Between a globe's ball and the steel strip above its north pole sits a small part with two jobs: it limits how far the ball can lift, to about 1 mm, and it holds the pin on which the ball turns.

From the ball's centre, along the axis: the strip's inner face is at 169 mm, with a 5.8 mm hole. The ball's surface is at 160 mm, and an 8 mm hub stands up to 160.2 mm. The pin comes down through the strip. It narrows from 5.6 mm at 169 mm to 4.5 mm at 162.5 mm. Just below is a bead of 5.3 mm, with a 45 degree face on top, then a plain 4.5 mm length.

For a bulb change the user pulls the pin out at about 25 N and slides your part out sideways. If the globe is lifted by its ball, your part passes on the stand's weight, about 6 N. Dry use, no grease. 30,000 a year.

It has to spring many times and rub without grease, so I mould it in acetal.

The outside is a plain collar, 11 mm across, too wide to follow the pin through the strip. It is 8.1 mm long. That leaves 0.9 mm of total play against the ball, and lets the collar slide in sideways over the hub. Its 1 mm wall ends in a ring that surrounds the hub and meets the ball outside it.

Inside, four fingers hang from the top face, 0.8 mm thick and parted by 1.5 mm slits. They lean inward from a 5.8 mm mouth to 4.6 mm at the tips, and close above the bead. Because they lean, the tool needs no undercut. As the bead passes the tips, each finger bends out 0.35 mm over a free length of 5.1 mm. A finger is curved across, so its inner corners lie 0.62 mm from the middle of its section: 3 x 0.62 x 0.35 / 5.1² = 2.5 % strain. It is highest while the bead is still 2 mm above the tips, and bends a shorter length: 3 x 0.62 x 0.15 / 3.1² = 2.9 %. Acetal takes that for short moments. The collar hangs 0.3 mm below the strip, so it still snaps home on a thick one.

CAD program (CadQuery, mm):

```python
"""North spacer. The origin is the middle of its top face, 168.6 mm from the ball's centre, with z to the north. BEAD_Z counts from the strip's outer face."""

import math
import cadquery as cq

DRAFT = 0.5  # degrees, on the collar's outside, its hollow and the slits
SLOPE = math.tan(math.radians(DRAFT))
BALL_R = 160
ARC_R = 169
ARC_T = 4
ARC_OUT = ARC_R + ARC_T
NORTH_HOLE = 5.8
PIN_NECK_D = NORTH_HOLE - 0.2
PIN_D = 4.5
BEAD_Z = -10.5
SPACER_D, END_PLAY = 11, 0.9
SPACER_WALL, SPACER_BORE = 1, PIN_NECK_D + 0.2
SPACER_PLAY = 0.3  # it hangs on the bead this far below the meridian, so that it also snaps home on a thick strip
FINGER_T, FINGER_SLIT, FINGER_ROOT, FINGER_PLAY = 0.8, 1.5, 0.3, 0.05  # four fingers inside it close behind the pin's bead


def rise(radius, r):
    """Height of a sphere at the distance r from its axis."""
    return math.sqrt(radius**2 - r**2)


def cone(bottom_r, top_r, height, top_z=0):
    """An upright cone that hangs down from top_z."""
    return cq.Workplane(obj=cq.Solid.makeCone(bottom_r, top_r, height, pnt=cq.Vector(0, 0, top_z - height)))


def spacer_bore():
    """The funnel between the spacer's fingers, from its top face to their tips."""
    return cone(PIN_D / 2 + FINGER_PLAY, SPACER_BORE / 2, FINGER_L)


SPACER_Z = rise(ARC_R, SPACER_D / 2) - SPACER_PLAY
SPACER_L = SPACER_Z + SPACER_PLAY - rise(BALL_R, SPACER_D / 2 - SPACER_WALL) - END_PLAY
FINGER_L = SPACER_Z - ARC_OUT - BEAD_Z

r, hollow = SPACER_D / 2, SPACER_D / 2 - SPACER_WALL
bore = spacer_bore()

# the hollow, less the fingers
cavity = (
    cone(hollow + SLOPE * SPACER_L, hollow, SPACER_L, top_z=-SPACER_WALL)
    .cut(cone(PIN_D / 2 + FINGER_PLAY + FINGER_T, SPACER_BORE / 2 + FINGER_T, FINGER_L))
    .faces(">Z")
    .edges()
    .fillet(FINGER_ROOT)
)

slit_l, spread = 2 * hollow - FINGER_T, 2 * SLOPE * FINGER_L
slit = (
    cq.Workplane("XY", origin=(0, 0, -SPACER_WALL))
    .rect(slit_l, FINGER_SLIT)
    .workplane(offset=-FINGER_L)
    .rect(slit_l + spread, FINGER_SLIT + spread)
    .loft()
)
for angle in (0, 90):
    cavity = cavity.union(slit.rotate((0, 0, 0), (0, 0, 1), angle))

result = cone(r - SLOPE * SPACER_L, r, SPACER_L).cut(cavity).cut(bore)
```
